- First gear of a robot wrist's roll drive, on a servo motor's shaft.
- Datum: motor flange face.
- Shaft: 24 mm, ending at 55 mm, with a shoulder at 7 mm, an 8 mm key and an M8 thread in its end.
- Mating gear: module 2, 67 teeth, 94 mm from the motor's axis, teeth from 57 to 69 mm.
- Nearer the motor, on the mating gear's axis, turns another gear of 128 mm tip diameter. The pinion must pass it lengthwise when the motor is pulled.
- End washer available: 30 × 5 mm, with an M8 cap screw.
- Peak torque 20.5 N m, reversing, up to 3,000 rpm, in grease.
- The motor allows 54 N m of bending at its flange.
- No tooth grinding in our shop; 300 a year.

The centre distance fixes the tooth count: 94 mm at module 2 makes 94 teeth in all, so 27 here. The tips reach 29 mm, so 94 − 29 = 65 mm remain against the passing gear's 64.

At 20.5 N m the tooth force is about 810 N, centred 63 mm from the flange. That bends the motor's shaft with 51 N m of the 54 allowed, so the teeth could sit less than 4 mm further out. They are 14 mm wide, 1 mm over the mating gear at each end.

The teeth lie beyond the shaft's end, on a 44 mm hub that is shrunk onto the keyed shaft. The bore stops at 56 mm, 1 mm past the shaft, so washer and screw press the hub against the shoulder. Both hide in a 32 mm recess under the teeth, with 8.5 mm of steel left below the roots.

I turn it from 16MnCr5, broach the keyway, hob, case-harden and grind only the bore. The flanks stay as hardened, with 0.12 mm of extra gap for distortion.

The part in build123d (millimetres):

```python
"""Roll pinion."""

import math
from typing import NamedTuple
from build123d import *

def polar(radius, angle):
    return radius * math.cos(math.radians(angle)), radius * math.sin(math.radians(angle))


class Turned(NamedTuple):
    """Steps (diameter, length) along z from start, outside and inside."""
    outside: list
    inside: list = []
    start: float = 0
    edge: float = 0.6


class Spur(NamedTuple):
    module: float
    teeth: int
    start: float
    width: float

    @property
    def tip(self):
        return self.module * (self.teeth + 2)


class Motor(NamedTuple):
    frame: float
    flange: float
    length: float
    brake: float
    pilot: float
    circle: float
    hole: float
    shaft: float
    shaft_length: float
    key: tuple
    rotor: float
    bearing: tuple


LEAD_IN = 0.4
BACKLASH = 0.12  # the spur gears' flanks stay as hobbed and hardened, for want of a tooth grinder
WRIST_MOTOR = Motor(130, 12, 180, 20, 110, 145, 9, 24, 55, (8, 3, 32), 80, (30, 62, 16))
KEY = 6
KEYWAY = 2.8
BOX_REAR = -105
MOTOR_TEETH = {4: 27, 5: 28, 6: 33}
WRIST_MODULE = 2
GEAR_PLANE, GEAR_WIDTH = {4: -162, 5: -147, 6: -132}, 12  # the rear face of each shaft's teeth
PINION_HUB, PINION_NOSE, PINION_START, PINION_END, PINION_WASHER = 44, 38, 7, WRIST_MOTOR.shaft_length + 1, (30, 8.4, 5)
PINION_SPURS = {axis: Spur(WRIST_MODULE, MOTOR_TEETH[axis], BOX_REAR - x - 1, GEAR_WIDTH + 2) for axis, x in GEAR_PLANE.items()}
PINION_OVERHANG = {axis: s.start + s.width - PINION_END for axis, s in PINION_SPURS.items()}
WRIST_PINIONS = {axis: Turned([(PINION_HUB, s.start - PINION_START), (s.tip, s.width)] + [(PINION_NOSE, -over)] * (over < 0),
                              [(WRIST_MOTOR.shaft, PINION_END - PINION_START)] + [(PINION_WASHER[0] + 2, over)] * (over > 0), PINION_START, LEAD_IN)
                 for (axis, s), over in zip(PINION_SPURS.items(), PINION_OVERHANG.values())}


def outline(corners):
    """A closed outline through corners (x, y) or (x, y, radius)."""
    area = sum(a[0] * b[1] - a[1] * b[0] for a, b in zip(corners, corners[1:] + corners[:1]))
    with BuildSketch() as sketch:
        with BuildLine():
            Polyline(*[c[:2] for c in corners[::1 if area > 0 else -1]], close=True)
        make_face()
        for x, y, *radius in corners:
            if radius:
                fillet(sketch.vertices().sort_by_distance((x, y, 0))[0], radius[0])
    return sketch.face()


def spun(section, on=Plane.XY):
    """A section (radius, height) revolved about the normal of a plane."""
    with BuildPart() as part:
        revolve(Plane.XZ * outline(section), Axis.Z)
    return on * part.part


def contour(steps, start, edge, inward, open_end=True):
    """Points (radius, z) along turned steps, with a chamfer on each outside corner. inward: -1 for the outside, 1 for a bore."""
    points, z = [], start
    for k, (d, length) in enumerate(steps):
        ends = []
        for other in (k - 1, k + 1):
            drop = (steps[other][0] - d) / 2 * inward if 0 <= other < len(steps) else 2 * edge * (open_end or other < 0)
            ends.append(max(min(edge, drop / 2, length / 3), 0))
        points += [(d / 2 + inward * ends[0], z)] * bool(ends[0]) + [(d / 2, z + ends[0]), (d / 2, z + length - ends[1])] + [(d / 2 + inward * ends[1], z + length)] * bool(ends[1])
        z += length
    return points


def turned(shape):
    """The solid of revolution of turned steps."""
    length, bored = (sum(step[1] for step in steps) for steps in (shape.outside, shape.inside))
    inside = contour(shape.inside, shape.start, shape.edge, 1, bored == length)
    axis = [] if bored == length else [(0, shape.start + length), (0, shape.start + bored)]
    return spun(contour(shape.outside, shape.start, shape.edge, -1) + axis + inside[::-1])


def half_gap(module, teeth, radius):
    """Half the angle of the gap between two 20 degree involute teeth, at a radius."""
    involute = lambda a: math.tan(a) - a
    pitch, pressure = module * teeth / 2, math.radians(20)
    at = math.acos(min(pitch * math.cos(pressure) / radius, 1))
    return math.degrees((math.pi * module / 2 + BACKLASH) / (2 * pitch) + involute(at) - involute(pressure))


def cut_teeth(spur):
    """Cuts the gaps of a spur gear, leaving a tooth on the x axis."""
    pitch = spur.module * spur.teeth / 2
    root, past = pitch - 1.25 * spur.module, spur.tip / 2 + 0.2
    foot = max(root, pitch * math.cos(math.radians(20)))
    flanks = [[polar(r, (k + 0.5) * 360 / spur.teeth + side * half_gap(spur.module, spur.teeth, r)) for r in (root, foot, pitch, past)] for k in range(spur.teeth) for side in (-1, 1)]
    edges = [Edge.make_three_point_arc(*flank[1:]) for flank in flanks] + [Edge.make_line(*flank[:2]) for flank in flanks if foot > root]
    edges += [Edge.make_line(a[-(k % 2)], b[-(k % 2)]) for k, (a, b) in enumerate(zip(flanks, flanks[1:] + flanks[:1]))]
    extrude(Pos(0, 0, spur.start) * Face(Wire.make_circle(past + 1), [Wire(edges)]), spur.width, dir=(0, 0, 1), mode=Mode.SUBTRACT)


def cut_keyway(bore, start, end, width=KEY, depth=KEYWAY):
    with Locations((0, 0, start)):
        Box(bore / 2 + depth, width, end - start, align=(Align.MIN, Align.CENTER, Align.MIN), mode=Mode.SUBTRACT)


def pinion_keyway(axis):
    return WRIST_MOTOR.shaft, PINION_START, PINION_END + max(PINION_OVERHANG[axis], 0), WRIST_MOTOR.key[0], 3.3  # DIN 6885


axis = 4

with BuildPart() as part:
    add(turned(WRIST_PINIONS[axis]))
    cut_keyway(*pinion_keyway(axis))
    cut_teeth(PINION_SPURS[axis])

result = part.part
```
